Three motors stand side by side behind a robot's forearm, and the gears of two share one narrow room. This is the gear on the motor that rolls the wrist.

From the motor's face, along its shaft:
- shaft 19 mm thick, shoulder 27 mm across at 6 mm, end at 40 mm, M6 thread in the end, 6 x 6 mm key;
- mating gear from 56 to 72 mm: module 2, 74 teeth, 20° pressure angle, axis 105 mm away;
- a different gear turns between 32 and 48 mm, and its rim comes within 34 mm of this shaft's axis;
- end of the room at 79 mm; the way in is 83 mm wide.

Load: 8.9 N m, peaks of 26.7 N m, reversing, up to 3,300 rpm, greased. Thin the teeth by 0.05 mm for backlash. Tooth flanks cannot be ground here. Yearly need: 400.

The neighbouring gear decides the shape. Its rim comes to 34 mm from this axis, and the teeth that the 105 mm centres ask for, 31 of module 2, have a tip radius of 33 mm. Teeth along the whole length would pass it by only 1 mm. So a slim hub, 38 mm across, runs past it with 15 mm to spare, and the teeth start at 55 mm. They end at 73 mm and overlap the mating gear by 1 mm at each side.

The shaft ends at 40 mm, well short of the teeth. The bore stops at 41 mm, and a 28 mm recess beyond it takes a washer and the end screw, which clamp the hub to the shaft's shoulder. The keyway is broached through into this recess.

The peak tooth force is 26.7/0.031 = 860 N. Tempered 42CrMo4, hobbed and then nitrided, gives hard flanks without quench distortion. The bore is ground afterwards.

CAD program (CadQuery, mm):

```python
"""J4 pinion."""

from math import acos, cos, degrees, pi, radians, sin, tan
import cadquery as cq

LEAD = 0.6  # lead-in chamfer
BACKLASH = 0.05  # off each tooth
MOTOR_X = 126
WRIST_MODULE = 2
J4_TEETH = (31, 74)
J4_GEAR_X = 182
GEAR_W = 16
SHAFT, REACH, KEY = 19, 40, 6  # the wrist motor's shaft: diameter, length, key width
MOTOR_COLLAR = 6  # from a motor's face to the shoulder of its shaft
END_GAP = 1
KEY_HEIGHT, KEY_DEPTH = 6, 3.5  # DIN 6885: height, depth in the shaft


def polar(r, angle):
    return r * cos(radians(angle)), r * sin(radians(angle))


def involute(module, teeth, r):
    """Half the angle of a 20 degree tooth at radius r, in degrees."""
    base = module * teeth / 2 * cos(radians(20))
    roll = acos(min(base / r, 1))
    return degrees((pi / 2 - BACKLASH / module) / teeth + tan(radians(20)) - radians(20) - tan(roll) + roll)


def tooth_gaps(module, teeth, start, end):
    """The gaps of a spur gear that has a tooth on +x."""
    pitch = module * teeth / 2
    root, tip = pitch - 1.25 * module, pitch + 1.1 * module
    foot = max(pitch * cos(radians(20)), root + 0.3 * module)
    flank = [polar(r, 180 / teeth - involute(module, teeth, r)) for r in (foot, pitch, tip)]
    corner = polar(root, 0.75 * (180 / teeth - involute(module, teeth, foot)))
    other = [(x, -y) for x, y in flank]
    gap = (
        cq.Workplane("XY", origin=(0, 0, start))
        .moveTo(corner[0], -corner[1])
        .lineTo(*corner)
        .lineTo(*flank[0])
        .threePointArc(flank[1], flank[2])
        .lineTo(tip + 1, 0)
        .lineTo(*other[2])
        .threePointArc(other[1], other[0])
        .close()
        .extrude(end - start)
        .val()
    )
    return cq.Workplane("XY").polarArray(0, 180 / teeth, 360, teeth).eachpoint(lambda loc: gap.moved(loc))


def tip_radius(module, teeth):
    return module * (teeth + 2) / 2


# A keyed sleeve that slides on the motor's shaft, toothed at its far end; the end screw clamps it against the shaft's shoulder.
teeth = J4_TEETH[0]
face = (J4_GEAR_X - MOTOR_X - 1, J4_GEAR_X + GEAR_W - MOTOR_X + 1)
hub_r, recess_r = 19, 14
r, tip, seat = SHAFT / 2, tip_radius(WRIST_MODULE, teeth), REACH + END_GAP

blank = (
    cq.Workplane("XZ")
    .polyline([
        (r, MOTOR_COLLAR + LEAD),
        (r + LEAD, MOTOR_COLLAR),
        (hub_r - LEAD, MOTOR_COLLAR),
        (hub_r, MOTOR_COLLAR + LEAD),
        (hub_r, face[0]),
        (tip - LEAD, face[0]),
        (tip, face[0] + LEAD),
        (tip, face[1] - LEAD),
        (tip - LEAD, face[1]),
        (recess_r + LEAD, face[1]),
        (recess_r, face[1] - LEAD),
        (recess_r, seat),
        (r, seat),
    ])
    .close()
    .revolve(360, (0, 0), (0, 1))
)

keyway_reach = r - KEY_DEPTH + KEY_HEIGHT + 0.2
keyway = cq.Workplane("XY", origin=(0, 0, MOTOR_COLLAR)).box(
    keyway_reach, KEY, seat - MOTOR_COLLAR, centered=(False, True, False)
)

result = blank.cut(tooth_gaps(WRIST_MODULE, teeth, *face)).cut(keyway)
```
